Design the main phase of a two-pole fan motor: 230 V, 50 Hz, about 1.5 A, 20,000 a year. The core has 24 lined slots between 33 and 44 mm radius and is 56 mm long. The slots have round bottoms of 2.8 mm radius and widen to 7.9 mm at the top, between parallel teeth. Their liners are 0.25 mm thick, and 0.3 mm wedges close them, with legs that reach 4 mm down inside the liners. This phase gets two opposite groups of six; the liners and wedges stand 3 mm out of each end.

Heights are from either end face of the core. A second phase of nearly the same copper goes in afterwards, a quarter turn round, and must share the space at both ends: from 22 to 44 mm radius and up to 22 mm high. A fixed tube fills the middle and the rotor turns outside. Cloth 0.3 mm thick separates the phases. At the rear a thermal switch, 9 mm across and 4 mm thick, must feel the heat of both phases. The flux wanted is 2.1 mWb a pole.

The flux fixes the turns: 230 / (4.44 × 50 × 0.0021 × 0.9) is close to 540, or 90 in each of the twelve slots. Enamelled copper of 0.6 mm has 0.283 mm² and carries 1.5 A at 5.3 A/mm².

The two phases would collide at the core's ends, so this one, which goes in first, turns inward. Over its own two quarters the coils stay below 8.5 mm height as they leave the slots. They then run round in a ring from 23 to 31 mm radius, up to 21 mm high. The space outside that ring and above the low part is left for the second phase.

Half the wires go round each side, 270 of them, or 76 mm² of copper in a section of 8 × 18 = 144 mm². At 53% the head can be laced without crushing the enamel. A pocket 9 mm wide in the rear head, open to its end and to its outer side, lets the switch sit in this phase and close beside the other.

CAD program (FreeCAD, mm):

```python
"""Main winding."""

from math import cos, radians, sin, tan

import FreeCAD as App
import Part
from FreeCAD import Vector

STACK = 56
SLOTS = 24
SLOT_AT = 35.5
SLOT_R = 2.8
SLOT_TOP = 44
LINER_T, CUFF = 0.25, 3  # liners and wedges stand so far out of the core
WEDGE_T, WEDGE_R, WEDGE_LAP = 0.3, 0.9, 4  # the wedge's legs lap the liner
HEAD_IN = 23
HEAD_SPLIT = 31
HEAD_OUT = 43
HEAD_H, KNEE_H = 21, 8.5  # from the core's face: both heads, and the main coils where they turn inward
PHASE_T = 0.3  # between the two phases' heads
CONTACT_D = 9
CONTACT_R = 26.6
HALF_SLOT = 180 / SLOTS
ORIGIN, X_AXIS, Z_AXIS = Vector(0, 0, 0), Vector(1, 0, 0), Vector(0, 0, 1)


def polar(r, angle):
    return r * cos(radians(angle)), r * sin(radians(angle))


def slot_half(inset, x):
    """Half the width, at x, of a round-bottomed stator slot between parallel teeth."""
    return (SLOT_R - inset) / cos(radians(HALF_SLOT)) + (x - SLOT_AT) * tan(radians(HALF_SLOT))


def coil_side():
    """The room in a liner, less the wedge with its round corners."""
    r = SLOT_R - LINER_T
    x, y = polar(r, 90 + HALF_SLOT)
    lap = SLOT_TOP - WEDGE_LAP
    top = SLOT_TOP - WEDGE_T
    inset = LINER_T + WEDGE_T
    corner_r = WEDGE_R - WEDGE_T
    cx = top - corner_r
    cy = slot_half(inset + corner_r, cx)
    tx, ty = polar(corner_r, 90 + HALF_SLOT)
    mx, my = polar(corner_r, (90 + HALF_SLOT) / 2)

    flank = [
        (SLOT_AT + x, y),
        (lap, slot_half(LINER_T, lap)),
        (lap, slot_half(inset, lap)),
        (cx + tx, cy + ty),
    ]
    upper = [Vector(px, py, 0) for px, py in flank]
    lower = [Vector(px, -py, 0) for px, py in reversed(flank)]
    edges = [Part.Arc(lower[-1], Vector(SLOT_AT - r, 0, 0), upper[0]).toShape()]
    edges += Part.makePolygon(upper).Edges
    edges.append(Part.Arc(upper[-1], Vector(cx + mx, cy + my, 0), Vector(top, cy, 0)).toShape())
    edges.append(Part.LineSegment(Vector(top, cy, 0), Vector(top, -cy, 0)).toShape())
    edges.append(Part.Arc(Vector(top, -cy, 0), Vector(cx + mx, -cy - my, 0), lower[0]).toShape())
    edges += Part.makePolygon(lower).Edges
    return Part.Face(Part.Wire(edges))


def main_head():
    """The main coils turn inward over two opposite quarters of the core, and run round over its yoke."""
    base = Vector(0, 0, CUFF)
    quarter = Part.makeCylinder(HEAD_OUT - PHASE_T, KNEE_H - CUFF, base, Z_AXIS, 90)
    head = Part.makeCylinder(HEAD_SPLIT, HEAD_H - CUFF, base)
    head = head.multiFuse([quarter.rotated(ORIGIN, Z_AXIS, angle) for angle in (-45, 135)])
    return head.cut(Part.makeCylinder(HEAD_IN, HEAD_H)).removeSplitter()


# One two-pole phase: two opposite belts of six slots, joined by a head at each end
coil = coil_side().extrude(Vector(0, 0, STACK + 2 * CUFF)).translated(Vector(0, 0, -CUFF))
coils = [
    coil.rotated(ORIGIN, Z_AXIS, belt + HALF_SLOT - 45 + i * 2 * HALF_SLOT)
    for belt in (0, 180)
    for i in range(SLOTS // 4)
]
head = main_head()
front = head.translated(Vector(0, 0, STACK))
rear = head.rotated(ORIGIN, X_AXIS, 180)
winding = front.multiFuse([rear] + coils).removeSplitter()

# the contact lies where the coils part
contact_r = CONTACT_D / 2
contact_z = contact_r - HEAD_H
left = Vector(CONTACT_R, -contact_r, contact_z)
right = Vector(CONTACT_R, contact_r, contact_z)
down = Vector(0, 0, -CONTACT_D)
arch = Part.Arc(left, Vector(CONTACT_R, 0, contact_z + contact_r), right).toShape()
sides = Part.makePolygon([right, right + down, left + down, left])
contact = Part.Face(Part.Wire([arch] + sides.Edges))
contact = contact.extrude(Vector(HEAD_SPLIT - CONTACT_R + PHASE_T, 0, 0))
contact = contact.rotated(ORIGIN, Z_AXIS, 180 - HALF_SLOT)

result = winding.cut(contact)
Part.show(result)
```
